- Top handle of a short emergency paddle, held in one palm, often wet or gloved.
- It goes on an aluminium tube of 22 mm outside diameter and 1 mm wall. The tube's end lies 30 mm from the grip's centre line.
- The hand must feel which way the blade faces, and be able to turn it.
- Design load: a hard stroke of 150 N, which may come at one end of the grip.
- The joint is permanent and must not let the tube turn.
- Lies in the sun on the boat's side; sand and fresh water.
- 50 a year, one per boat.

A knob would not tell the hand how the blade stands, so this is a T: a crossbar 104 mm long on a neck. The bar swells from 22 mm at its ends to 30 in the middle, which fills the palm, and the ends are rounded with a 10 mm radius so that nothing digs in.

The neck is 27 mm across and reaches 78 mm from the bar's centre line. Its 22.3 mm socket is 48 mm deep and leaves 0.15 mm all round for glue. A push of 150 N at the bar's end, 52 mm out, twists the joint with 7.8 N m. Spread over π x 22 x 48 = 3,300 mm² at 11 mm radius, that is only 0.2 MPa in the glue, so no pin is needed. A slight countersink leads the tube in.

Printing in PA12 powder suits 50 a year, and gives bar and socket in one piece. The nylon is tough when wet.

CAD program (CadQuery, mm):

```python
"""Paddle grip."""

import cadquery as cq

PADDLE_SOCKET_D = 27
PADDLE_BORE = 22.3
GRIP_L, GRIP_D, GRIP_END_D, GRIP_NECK = 104, 30, 22, 78
PADDLE_SHAFT_Y = 30

end = GRIP_L / 2, GRIP_END_D / 2
profile = (
    cq.Sketch()
    .arc(end, (0, GRIP_D / 2), (-end[0], end[1]))
    .segment((-end[0], 0))
    .segment((end[0], 0))
    .close()
    .assemble()
    .vertices(">Y")
    .fillet(GRIP_END_D / 2 - 1)
    .reset()
)
socket = cq.Workplane("ZX").circle(PADDLE_SOCKET_D / 2).extrude(GRIP_NECK)

grip = (
    cq.Workplane("XY")
    .placeSketch(profile)
    .revolve(360, (0, 0, 0), (1, 0, 0))
    .union(socket)
    .copyWorkplane(cq.Workplane("ZX", origin=(0, GRIP_NECK, 0)))
    .cskHole(PADDLE_BORE, PADDLE_BORE + 1.2, 90, depth=GRIP_NECK - PADDLE_SHAFT_Y)
)

result = grip
```
